The crankcase of a small plunger pump is open at the end of its crankshaft, and this part closes it, to keep splash oil in and rain and spray out. Measured inward from the crankcase's machined pad, the 62 mm bore holds a ball bearing whose outer face is 12 mm deep; the cap keeps that bearing from creeping outward. The shaft's end, with a 30 mm circlip behind it, turns 8 mm below the pad. Four M6 threads lie in a square on an 80 mm circle. Thrust is light and the crankcase is vented. The pump is built 4,000 times a year.

A square plate with a round spigot does both jobs. The spigot is 11.8 mm long, so it stops 0.2 mm short of the bearing: the plate seats on its pad first and the screws do not squeeze the bearing. An O-ring in a groove on the spigot seals in the bore, which needs no gasket on the pad.

The inside is hollowed to about 55 mm, well clear of the circlip and 9 mm beyond the shaft's end. The hollow also keeps the walls near 4 mm round the spigot and 5 mm in the plate, which suits casting.

It is die-cast in aluminium A380. The 6 mm plate is about 70 mm square, enough to surround the screws. The screw holes are cast with draft and clear an M6 screw without drilling. Only the spigot, its groove and the joint face are turned, in one set-up, so the face is square to the spigot. Straight sides on the casting's spigot would drag in the die, so they have 2 degrees of draft, from 63.6 mm at the plate to 62.8 mm at the end, which still leaves 0.4 mm a side to turn off.

The part in FreeCAD (millimetres):

```python
"""Bearing cap.

The joint face, which meets the crankcase's pad, lies at z = 0, and the spigot points into the bore, toward -z.
BEARING_Y, CLIP_Z and PAD_Y are measured outward along the shaft from the crankcase's middle.
"""

import math
import FreeCAD as App
import Part
from FreeCAD import Vector

BEARING_Y, BEARING_D = 57, 62
END_BEARING = (25, BEARING_D, 17)
PLAY = 0.05
END_PLAY = 0.2
SEAT_GRIP = 0.02
STOCK = 0.6
PAD_Y = 86
EAR_D = 13
CAP_T = 6


def square(circle):
    """Four places on a bolt circle."""
    return [(a * circle / math.sqrt(8), b * circle / math.sqrt(8)) for a in (-1, 1) for b in (-1, 1)]


PAD_SCREWS = square(BEARING_D + 18)

CLIP_Z = BEARING_Y + END_BEARING[2]
CAP_SPIGOT = PAD_Y - CLIP_Z - END_PLAY
SPIGOT_GROOVE = -3.5


def turn_spigot(body, length):
    """Faces a cover and turns the spigot that enters the crankcase's bore, with its O-ring groove."""
    d, root, g = BEARING_D - SEAT_GRIP - PLAY, BEARING_D - 2.4, SPIGOT_GROOVE
    rows = [(0, -length), (d - 1, -length), (d, 0.5 - length), (d, g - 1.1), (root, g - 1.1), (root, g + 1.1), (d, g + 1.1), (d, 0), (120, 0), (120, -20), (0, -20)]
    profile = Part.makePolygon([Vector(w / 2, 0, z) for w, z in rows + rows[:1]])
    waste = Part.Face(profile).revolve(Vector(0, 0, 0), Vector(0, 0, 1), 360)
    return body.cut(waste)


def drafted(d, height, taper, base, angle=360):
    """A round boss or core of diameter d at its base, narrowing upward by taper degrees a side."""
    top = d / 2 - height * math.tan(math.radians(taper))
    return Part.makeCone(d / 2, top, height, base, Vector(0, 0, 1), angle)


def cap_plate(taper):
    """A square plate with an ear round each screw, drafted on all sides."""
    ear, height = PAD_SCREWS[-1][0], CAP_T + STOCK
    low_x = ear + EAR_D / 2
    top_x = low_x - height * math.tan(math.radians(taper))
    rows = [(-low_x, -STOCK), (low_x, -STOCK), (top_x, CAP_T), (-top_x, CAP_T), (-low_x, -STOCK)]
    section = Part.Face(Part.makePolygon([Vector(x, -ear, z) for x, z in rows]))
    bar = section.extrude(Vector(0, 2 * ear, 0))
    corner = drafted(EAR_D, height, taper, Vector(ear, ear, -STOCK), 90)
    origin, axis = Vector(0, 0, 0), Vector(0, 0, 1)
    corners = [corner.rotated(origin, axis, a) for a in (0, 90, 180, 270)]
    return bar.multiFuse([bar.rotated(origin, axis, 90)] + corners).removeSplitter()


def cap_casting():
    bore, low = BEARING_D, -CAP_SPIGOT - STOCK
    cap = cap_plate(2)
    spigot = drafted(bore + 0.8, CAP_SPIGOT, -2, Vector(0, 0, low))  # widens toward the plate, to leave the die
    pocket = drafted(bore - 7, 1 - low, 4, Vector(0, 0, low))
    screws = [drafted(7.3, CAP_T + STOCK, 3, Vector(x, y, -STOCK)) for x, y in PAD_SCREWS]
    return cap.fuse(spigot).cut(pocket).cut(Part.makeCompound(screws))


result = turn_spigot(cap_casting(), CAP_SPIGOT).removeSplitter()
Part.show(result)
```
